At the back of a board loader's cabinet, a removable 1.5 mm sheet guard needs a fixed support for its lower edge. The support spans two steel base rails, 40 mm square, whose inner faces are 486 mm apart. Taking the rails' underside as zero, the guard has two clearance holes for M4 at height 6, each 100 mm from mid-span. Two lift arms pass over the same place and come down to height 17 at their lowest, so everything must stay below that. Someone leaning on the guard puts about 50 N on each screw, square to the sheet. It's indoors, and we need 200 a year.

The arms limit the height and the rails fix the length, so a plain flat bar does the job. I saw 12 x 6 mm S235 to 486 mm and weld its ends to the rails, which are steel too. With its underside level with the rails' it stands 12 mm high and leaves 5 mm under the arms.

The 6 mm side lies in the direction of the push. Taken as simply supported, each 50 N acts 143 mm from an end, at a hole that leaves 8 of the 12 mm: 50 × 143 / (8 × 6²/6) = 149 MPa, against a yield of 235.

The two M4 holes are tapped right through. Six millimetres is one and a half diameters of thread, enough for a guard that comes off for service, and no nut has to be held behind the bar. The bar is powder-coated with the frame, threads masked.

CAD program (FreeCAD, mm):

```python
"""Guard foot. The rails' underside lies at z = 115, and the guard bears on the face at y = 0."""

import FreeCAD as App
import Part
from FreeCAD import Vector

X, Y = Vector(1, 0, 0), Vector(0, 1, 0)
BOTH = FRONT, REAR = -1, 1
WIDTH = 570
MID = WIDTH / 2
SKIRT_Z = 115
SHEET = 2
TUBE = 40
SHIELD_FOOT = (6, 12)
SHIELD_FOOT_SCREWS = 200


def pair(pitch, centre, along=X):
    return [centre + along * (s * pitch / 2) for s in BOTH]


def block(xs, ys, zs):
    return Part.makeBox(xs[1] - xs[0], ys[1] - ys[0], zs[1] - zs[0], Vector(xs[0], ys[0], zs[0]))


def rods(d, points, way, length):
    return [Part.makeCylinder(d / 2, length, p, way) for p in points]


def shield_foot_screws(y):
    return pair(SHIELD_FOOT_SCREWS, Vector(MID, y, SKIRT_Z + SHIELD_FOOT[1] / 2))


foot = block((SHEET + TUBE, WIDTH - SHEET - TUBE), (-SHIELD_FOOT[0], 0), (SKIRT_Z, SKIRT_Z + SHIELD_FOOT[1]))
foot = foot.cut(rods(4, shield_foot_screws(0), -Y, SHIELD_FOOT[0]))

result = foot
Part.show(result)
```
